The drone's plug-on obstacle sensor is a small box on a pedestal, and this is the box's lower half.

Datum: the box's centre in its level joint plane; y runs forward.
- Upper half: 32.6 mm wide, y -16.2 to 16.1. The front part, from y 5.8, is 0.65 wider a side. Its screw pilots are at (-7.2, -9.7) and (7.2, 5.7).
- Circuit board: underside 3.4 down, held between the halves at those screws.
- Four 3 mm infrared lamps lie in the joint plane, facing ahead, back, left and right, tips 16.2 from the centre.
- Pedestal: top 10.4 down, 23.8 mm wide, y -15.1 to 10.3; 1.6 mm screw holes at (7.2, -9.7) and (-7.2, 5.7), 1.7 mm locating holes at (0, -10.7) and (0, 6.5). Wires come up at (0, -2).

Customers pull the sensor off by its box, with up to 25 N. 100,000 a year.

All the pull passes from the box into the pedestal, so the floor where they meet matters most. I extend the box downward in a neck, 22 x 23.2 mm, that stands on the pedestal. Two 1.6 mm pins place it, and two screws from below enter 3.1 mm bosses, with 12.5 N on each if the pull is straight.

The other diagonal carries the screws that close the box. They sit in 3.2 mm wells inside 5.2 mm bosses, whose tops support the board. These bosses run into the neck's corners, which stiffens both. With plain wells, though, that would leave up to 2.8 mm of solid plastic between well and corner, three times the wall, and it would sink where the neck shows. So each well widens from below into a pocket that leaves 0.9 to 1.1 mm all round and ends 6.1 below the joint plane; above that it stays 3.2 mm for the screw's head, and the pedestal hides the pocket. With one pair on each diagonal, both sets are driven from below and no screw shows.

The joint plane goes through the middle of the lamps' 3.2 mm ports, so each half has half a port and a straight-opening mould can make it. The material is ABS, 0.9 mm thick. A 16 x 8 mm window in the floor lets the wires through.

The part in CadQuery (millimetres):

```python
"""Head bottom. The origin is the drone's: the box's centre in the joint plane lies at (0, 7.5, 73.3), z up."""

import math
import cadquery as cq

WALL = 1.0
THIN = 0.9
DRAFT, RIB_DRAFT = 2, 0.75
GAP = 0.1
LEAD_IN = 0.3
PILOT = 1.1
CLEAR = 1.6
BOSS = 3.1
WELL, WELL_BOSS = 3.2, 5.2
PEDESTAL_Z = (55.3, 62.9)
NECK = (11, -6.2, 17, 2.5)
NECK_WINDOW = (16, 8)  # in its floor, for the plug's lead
HEAD_X, HEAD_Y, HEAD_SEAM, HEAD_HALF, HEAD_EDGE = 16.3, (-8.7, 13.3, 23.6), 73.3, 6.0, 2.2
BAND = 0.65
HEAD_MID = 7.5
PORT_D = 3.2
PORT_COLLAR = 7.2
IR_Z, HEAD_SCREWS, NECK_SCREWS = 69.9, [(-7.2, -2.2), (7.2, 13.2)], [(7.2, -2.2), (-7.2, 13.2)]
HOOK_Y = 5.5


def slope(degrees):
    return math.tan(math.radians(degrees))


def rect(x0, x1, y0, y1, r=0):
    return [(x0, y0, r), (x1, y0, r), (x1, y1, r), (x0, y1, r)]


def outline(corners, z=0, inset=0):
    """A wire through a rectangle's corners (x, y, radius), moved in by inset, at height z."""
    points, bends = [cq.Vector(x, y, 0) for x, y, _ in corners], []
    for k, corner in enumerate(corners):
        a = (points[k] - points[k - 1]).normalized()
        b = (points[(k + 1) % len(points)] - points[k]).normalized()
        tip = points[k] + (b - a) * inset
        radius = corner[2] - inset if corner[2] else 0
        bends.append((tip - a * radius, tip + b * radius, radius))
    wire = cq.Workplane("XY", origin=(0, 0, z)).moveTo(bends[-1][1].x, bends[-1][1].y)
    for start, end, radius in bends:
        wire = wire.lineTo(start.x, start.y)
        if radius:
            wire = wire.tangentArcPoint(end, relative=False)
    return wire.close().val()


def drafted(corners, z0, z1, inset=0, draft=DRAFT):
    """An outline at z0, lofted to z1 and narrowing by the draft (widening, if that is negative)."""
    ends = [outline(corners, z0, inset), outline(corners, z1, inset + abs(z1 - z0) * slope(draft))]
    return cq.Workplane(obj=cq.Solid.makeLoft(ends, True))


def pegs(places, d, z0, z1, draft=RIB_DRAFT):
    """Round bosses or cored holes, d across at z0 and narrowing to z1 by the draft."""
    height = abs(z1 - z0)
    way = cq.Vector(0, 0, math.copysign(1, z1 - z0))
    cones = [
        cq.Solid.makeCone(d / 2, d / 2 - height * slope(draft), height, cq.Vector(x, y, z0), way)
        for x, y in places
    ]
    return cq.Workplane(obj=cq.Compound.makeCompound(cones))


def head_block(x, y0, y1, half, wall):
    seam, face = HEAD_SEAM + wall, HEAD_SEAM - half + wall
    top, bottom = x - wall, x - wall - half * slope(DRAFT)
    return (
        cq.Workplane("XZ", origin=(0, y1 + 1, 0))
        .polyline([(top, seam), (bottom, face), (-bottom, face), (-top, seam)])
        .close()
        .extrude(y1 - y0 + 2)
        .edges("|Y and <Z")
        .fillet(HEAD_EDGE - wall)
        .intersect(drafted(rect(-x - 2, x + 2, y0, y1), seam + 1, face - 1, wall))
    )


def head_body(wall=0):
    """The lower half of the sensor head; with wall, the room inside."""
    return (
        head_block(HEAD_X, HEAD_Y[0], HEAD_Y[2] - 2, HEAD_HALF, wall)
        .union(head_block(HEAD_X + BAND, HEAD_Y[1], HEAD_Y[2], HEAD_HALF + BAND, wall))
        .union(drafted(rect(-NECK[0], *NECK), HEAD_SEAM - HEAD_HALF + 2, PEDESTAL_Z[1] + wall, wall))
    )


def head_shell(wall):
    middle = cq.Vector(0, HEAD_MID, HEAD_SEAM)
    # One for each infrared port, pointing out of the head from the middle
    ways = [cq.Vector(*way) for way in ((0, 1, 0), (1, 0, 0), (0, -1, 0), (-1, 0, 0))]
    shell = head_body()
    r, height = (PORT_COLLAR + 1) / 2, 0.9 + 0.55
    for way in ways:
        collar = cq.Solid.makeCone(r, r - height * slope(42), height, middle + way * (HEAD_X - 0.9), way)
        shell = shell.union(cq.Workplane(obj=collar))
    above = cq.Workplane("XY", origin=(0, 0, HEAD_SEAM)).box(60, 60, 20, centered=(True, True, False))
    shell = shell.cut(above).cut(head_body(wall))
    for way in ways:
        port = cq.Solid.makeCylinder(PORT_D / 2, 5, middle + way * (HEAD_X - 3), way)
        shell = shell.cut(cq.Workplane(obj=port))
    return shell


def neck_pins():
    return [(0, NECK[1] + 3), (0, NECK[2] - 3)]


floor = PEDESTAL_Z[1]
shell = head_shell(THIN).union(pegs(HEAD_SCREWS, WELL_BOSS, IR_Z, floor + 0.8, -RIB_DRAFT))
for x, y in HEAD_SCREWS:
    way = math.copysign(1, x)
    r = WELL_BOSS / 2
    a, b, c, d = rect(x - way * r, way * (NECK[0] - 0.6), y - way * r, NECK[1 + (x > 0)] - way * 0.6)
    # runs the boss into the neck's corner
    shell = shell.union(
        drafted([(*a[:2], r), b, (*c[:2], 2), d], HEAD_SEAM - HEAD_HALF + THIN, floor + 0.8, draft=-RIB_DRAFT)
    )
    r = WELL_BOSS / 2 - THIN
    a, b, c, d = rect(x - way * r, way * (NECK[0] - 1.2), y - way * r, NECK[1 + (x > 0)] - way * 1.2, 0.5)
    # widens the well under the screw's head, so that the corner doesn't sink
    shell = shell.cut(
        drafted(
            [(*a[:2], r), b, (*c[:2], NECK[3] - 1.2), d],
            HEAD_SEAM - HEAD_HALF + THIN - WALL,
            floor - 1,
            draft=-RIB_DRAFT,
        )
    )

# counterbores from the mouth up to a wall short of the joint face, and the screws' holes
shell = shell.cut(pegs(HEAD_SCREWS, WELL, IR_Z - WALL, floor - 1, -RIB_DRAFT))
shell = shell.cut(
    cq.Workplane("XY", origin=(0, 0, IR_Z - 2 * WALL))
    .pushPoints(HEAD_SCREWS)
    .circle(CLEAR / 2)
    .extrude(2 * WALL + GAP)
)

# cored pilot holes with a lead-in
shell = shell.union(pegs(NECK_SCREWS, BOSS, IR_Z, floor + 0.8, -RIB_DRAFT))
shell = shell.cut(
    cq.Workplane("XY", origin=(0, 0, floor)).pushPoints(NECK_SCREWS).circle(PILOT / 2).extrude(4.8)
)
shell = shell.cut(pegs(NECK_SCREWS, PILOT + 2 * LEAD_IN, floor, floor + LEAD_IN + 0.05, 45))

shell = shell.union(pegs(neck_pins(), 1.6, floor, floor - THIN, 3))
shell = shell.cut(
    cq.Workplane("XY", origin=(0, HOOK_Y, floor - 1)).rect(*NECK_WINDOW).extrude(3).edges("|Z").fillet(1)
)

result = shell
```
